Power, control and compressed air reach a router at one point, at the front end of a cable trough beside the bed. A support must hold three flanged connectors there, facing forward. The trough is 126 mm wide inside, with walls rising 48 mm above its floor. Two M6 screws come down into the floor, 45 mm either side of its centreline and 40 mm behind the connectors' mounting plane.

Each connector has an 80 x 56 mm flange with M4 screws 34 mm either side of its middle. The bodies behind the flanges are 44, 26 and 22 mm across, for power, control and air in that order, and their cables run down into the trough. In front, the control socket's mouth stands 35 mm ahead of the mounting plane. The air connector carries a filter bowl, 36 mm across, that must hang downward: it reaches 70 mm below the connector's middle, 62 to 98 mm ahead of the plane. The trough ends 10 mm ahead of the plane. Lines are connected at installation and tied down on the floor, so they don't pull. 120 a year.

The connectors face forward and the screws point down, so a single bend gives both faces. I fold an angle from 2 mm DC01: a front 120 mm wide and 250 high, with a 60 mm foot. It clears the trough's walls by 3 mm on each side.

The flanges are 56 mm high, so I stack them at 65 mm pitch, centred 85, 150 and 215 mm up. The lowest then clears the trough's walls by 9 mm. Each body gets 1 mm of play in its hole. M4 press nuts give the thread that 2 mm sheet can't.

The filter bowl sets the order of the stack. With air on top, it would hang down to 215 - 70 = 145 mm, which is 5 mm below the control socket's axis and only 62 - 35 = 27 mm in front of its mouth, so the control plug couldn't go in. So air is lowest, with its 23 mm hole 85 mm up, control is in the middle, and power is on top, with its 45 mm hole at 215. The bowl then hangs clear in front of the trough, ending 15 mm above the level of its floor.

The plain angle is its weak point. A 50 N push at the top connector puts 50 x 213 / 80 = 133 MPa into the bend, close to yield for this steel. The fitter must back the plate with a hand while connecting. I accept that for lines that are joined once.

The model, in CadQuery:

```python
"""Bulkhead. Power, control and air arrive here from the site and from the controller's cabinet."""

import cadquery as cq

SHEET_T, BEND_R = 2, 2
CLEARANCE = {3: 3.2, 4: 4.5, 5: 5.5, 6: 6.6, 8: 9, 10: 11, 12: 13.5}
NUTS = {  # hole and length of the nuts that give sheet and thin tube a full thread
    "Clinch": {4: (5.4, 2), 5: (6.4, 2)},
    "Rivet": {5: (7, 10), 6: (9, 11), 8: (11, 15), 10: (13, 18)},  # as set
    "Closed rivet": {6: (9, 20)},
}
TROUGH_Y = (1750, 3040, 4330)
TROUGH_ARMS = (1800, 2900, 3180, 3980)
BULKHEAD_Y = TROUGH_Y[0] + 10
TROUGH_SCREWS = [(x, TROUGH_ARMS[0] - BULKHEAD_Y) for x in (-45, 45)]  # these two also hold the bulkhead
INLET_AT = [(0, z) for z in (215, 150, 85)]  # power, control, air: lowest, since its bowl hangs down
INLET_D = (44, 26, 22)
INLET_NUTS = [(x + dx, z) for x, z in INLET_AT for dx in (-34, 34)]

# Folded sheet
bracket = (
    cq.Workplane("YZ")
    .polyline([(0, 250), (0, 0), (60, 0), (60, SHEET_T), (SHEET_T, SHEET_T), (SHEET_T, 250)])
    .close()
    .extrude(60, both=True)
)
bracket = bracket.edges("|X and <Y and <Z").fillet(BEND_R + SHEET_T)
bracket = bracket.edges(cq.selectors.NearestToPointSelector((0, SHEET_T, SHEET_T))).fillet(BEND_R)

# Clearance holes for the trough's screws
bracket = (
    bracket.copyWorkplane(cq.Workplane("XY"))
    .pushPoints(TROUGH_SCREWS)
    .circle(CLEARANCE[6] / 2)
    .cutBlind(SHEET_T)
)

# Inlets and their clinch nuts
bracket = (
    bracket.copyWorkplane(cq.Workplane("XZ"))
    .pushPoints(INLET_NUTS)
    .circle(NUTS["Clinch"][4][0] / 2)
    .cutBlind(-SHEET_T)
)
for at, d in zip(INLET_AT, INLET_D):
    bracket = (
        bracket.copyWorkplane(cq.Workplane("XZ"))
        .pushPoints([at])
        .circle((d + 1) / 2)
        .cutBlind(-SHEET_T)
    )

result = bracket
```
